Motor rotors in a robot's joints are bonded to their shafts, with one end against a collar. A second stop is wanted at the other end, in case the rotor's bond lets go.
- The shaft is 17 mm across here. The part slides on from the free end and is fixed for good.
- From the rotor's end face to a wall that stands still there are 4.5 mm.
- The smallest rotor is 29 mm across, and the still windings round it leave 32 mm.
- Rotors weigh up to 110 g; allow for a shock of 50 g along the shaft.
- Up to 4,050 rpm.
- Dry, inside a sealed joint.
- 3,000 a year, one pattern for all joints.

The shock load is 0.11 × 50 × 9.81 = 54 N. A plain ring 4 mm long, bonded over the 3.7 mm behind its inner chamfer, has π × 17 × 3.7 = 198 mm² of glue, so it sees 0.27 MPa. No thread, screw or groove is needed, and a groove would weaken a hollow shaft.

The bore is 17.04 mm, a 0.02 mm glue gap all round. The length of 4 mm leaves 0.5 mm to the still wall. At 21 mm outside it bears on the rotor's end with a ring 1.4 mm wide, inside its chamfers, and stays far inside the windings.

At 3,000 a year it should drop off a bar lathe complete. Free-cutting steel suits that, and both 0.3 mm chamfers are on the same end, so one chucking makes it. That end goes on first: the inner chamfer leads it onto the shaft. Blackening and the oil it holds keep rust off until assembly; the oil is washed off before the sleeve is glued.

The model, in build123d:

```python
"""Clamp sleeve."""

import math
from build123d import *

FRONT_BEARING = (17, 26, 5)
SLEEVE_D, SLEEVE_LENGTH = 21, 4
GLUE_GAP = 0.04


def tan(angle):
    return math.tan(math.radians(angle))


def contour(corners):
    """Corners (r, z) or (r, z, edge) as points (r, z, radius of the arc that ends there). A positive edge is a chamfer, a negative one a radius."""
    points = []
    for k, (r, z, *edge) in enumerate(corners):
        if not edge:
            points.append((r, z, 0))
            continue
        here = Vector(r, z)
        back, ahead = ((Vector(*corners[i % len(corners)][:2]) - here).normalized() for i in (k - 1, k + 1))
        leg = edge[0] if edge[0] > 0 else -edge[0] / tan(back.get_angle(ahead) / 2)
        a, b = here + back * leg, here + ahead * leg
        points += [(a.X, a.Y, 0), (b.X, b.Y, 0 if edge[0] > 0 else math.copysign(edge[0], back.cross(ahead).Z))]
    return points


def section(*runs):
    """The half section of a round piece, from runs of corners."""
    points = contour([corner for run in runs for corner in run])
    with BuildSketch(Plane.XZ) as sketch:
        with BuildLine():
            for a, b in zip(points, points[1:] + points[:1]):
                if b[2]:
                    RadiusArc(a[:2], b[:2], b[2])
                elif math.dist(a[:2], b[:2]) > 1e-6:
                    Line(a[:2], b[:2])
        make_face()
    return sketch.sketch


def clamp_sleeve_runs():
    bore = (FRONT_BEARING[0] + GLUE_GAP) / 2
    return {"outside": [(SLEEVE_D / 2, 0, 0.3), (SLEEVE_D / 2, SLEEVE_LENGTH)], "bore": [(bore, SLEEVE_LENGTH), (bore, 0, 0.3)]}


with BuildPart() as sleeve:
    revolve(section(*clamp_sleeve_runs().values()), Axis.Z)

result = sleeve.part
```
